This shaft joins gear and propeller in a toy quadcopter and carries the rotor's lift into the frame. Datum: top face of the upper bearing, z up, in mm.

- Two bushes, bore 1.5; their outer faces lie at z 0 and -8.4. The shaft goes in from below, through both.
- A cover's floor lies at z -9.6.
- Gear: bore 1.23 from z 0 to 2.7, its lower mouth flared at 45° to 1.46. It is pressed on from above and must not slip.
- Propeller: hub above z 2.7, with ribs 1.1 over their crests that grip from z 4.9 to 7.3. It is pushed on and pulled off by hand. Its hub recess has its floor at z 8.2.
- Lift 0.31 N, torque 2.5 mN m, 12,500 rpm.
- End play about 0.2.
- 800,000 a year.

Since the shaft enters from below, everything above its head must pass the bushes. That suits cold heading: 304 wire is upset at one end and extruded down at the other, then knurled and ground.

The head, 2.6 mm across and 0.6 mm thick, bears upward on the lower bush and carries the lift. The 1.46 mm journal runs with 0.04 mm of clearance. It is 8.6 mm long against 8.4 mm over the bushes, and the gear stops on the shoulder at its end, so the end play is 0.2 mm.

Above the shoulder a knurl of 1.32 mm over its crests holds the gear 0.09 mm tight and still passes the bushes. The propeller's end is plain, ground to 1.2 mm and chamfered, so repeated changes do not cut the plastic. Torsion there is only 16 x 2.5 / (π x 1.2³) = 7 MPa. The tip stops 0.6 mm below the recess floor.

The model, in CadQuery:

```python
"""Rotor shaft. Headed rotor shaft: the head carries the lift, the shoulder stops the gear, and the propeller sits on the plain end.
The brief's datum, the top face of the upper bearing, lies at z = 27.6 here."""

import cadquery as cq

CUP_FLOOR = 27.2
BOSS_END = 19.6
BUSH_FLANGE_T = 0.4
SHAFT_D, SHAFT_HEAD_D, SHAFT_HEAD_T, SHAFT_TOP = 1.46, 2.6, 0.6, 35.2
SEAT_D, KNURL_D, END_D = 1.24, 1.32, 1.2  # the gear's seat before and after knurling, and the ground end: all pass the bushes
END_PLAY = 0.2  # set by the shoulder that the gear is pressed against
GEAR_FOOT = CUP_FLOOR + BUSH_FLANGE_T
SHOULDER_Z = GEAR_FOOT + (SHAFT_D - SEAT_D) / 2
KNURL_Z = (27.9, 30.2)
SHAFT_Z = BOSS_END - BUSH_FLANGE_T - END_PLAY

r, seat, crest, end, head, low = SHAFT_D / 2, SEAT_D / 2, KNURL_D / 2, END_D / 2, SHAFT_HEAD_D / 2, SHAFT_Z - SHAFT_HEAD_T
shaft = (
    cq.Workplane("XZ")
    .polyline([
        (0, low), (head - 0.2, low), (head, low + 0.2), (head, SHAFT_Z), (r, SHAFT_Z), (r, GEAR_FOOT), (seat, SHOULDER_Z),
        (seat, KNURL_Z[0]), (crest, KNURL_Z[0] + 0.05), (crest, KNURL_Z[1] - 0.1), (end, KNURL_Z[1]), (end, SHAFT_TOP - 0.3), (end - 0.15, SHAFT_TOP), (0, SHAFT_TOP),
    ])
    .close()
    .revolve(360, (0, 0, 0), (0, 1, 0))
)

result = shaft
```
